One door of a machine cabinet carries an amber marker, to be seen from across a cleanroom. It lies on the door's outer face, which is powder-coated steel, centred 197 mm from the hinged edge. Measured down from the door's top edge, the face is flat from 3 mm on, and a control plate begins at 122 mm. The marker carries no load, but the door is swung and wiped down daily, and its sheet should not be drilled for it. The yearly need is 30.

With no load and no holes allowed, the marker can be a thin plate held by adhesive. It is laser-cut from tinted acrylic, so the colour runs right through and cannot be wiped off. The laser leaves stress in the cut edge, which the alcohol in cleanroom wipes can craze, so the plate is annealed after cutting, before it is glued on.

The outline is part of a circle of 135 mm radius, cut off straight along the top. The straight edge lies 3 mm below the door's top, where the sheet's bend ends, so the whole plate rests on flat metal. The arc reaches down to 120 mm and stops 2 mm short of the control plate. That fills the free height with a shape 117 mm high and about 268 mm wide.

At 1 mm thick it weighs about 23,800 mm² x 1 mm x 0.00118 g/mm³ = 28 g, a negligible load for a bond of that area.

The model, in FreeCAD:

```python
"""Amber plate. The origin is the arc's centre, 15 mm above the door's top edge, on the glued face; y points up.

HEIGHT (the door's top edge) and the second value of AMBER_AT (the arc's centre) are heights above the floor.
"""

import math

import FreeCAD as App
import Part
from FreeCAD import Vector

HEIGHT = 1700
SHEET = 1.5
AMBER_R, AMBER_AT = 135, (197, 1715)

top = HEIGHT - AMBER_AT[1] - 2 * SHEET
half_width = math.sqrt(AMBER_R**2 - top**2)
left, right = Vector(-half_width, top, 0), Vector(half_width, top, 0)

arc = Part.Arc(left, Vector(0, -AMBER_R, 0), right).toShape()
edge = Part.LineSegment(right, left).toShape()
result = Part.Face(Part.Wire([arc, edge])).extrude(Vector(0, 0, 1))

Part.show(result)
```
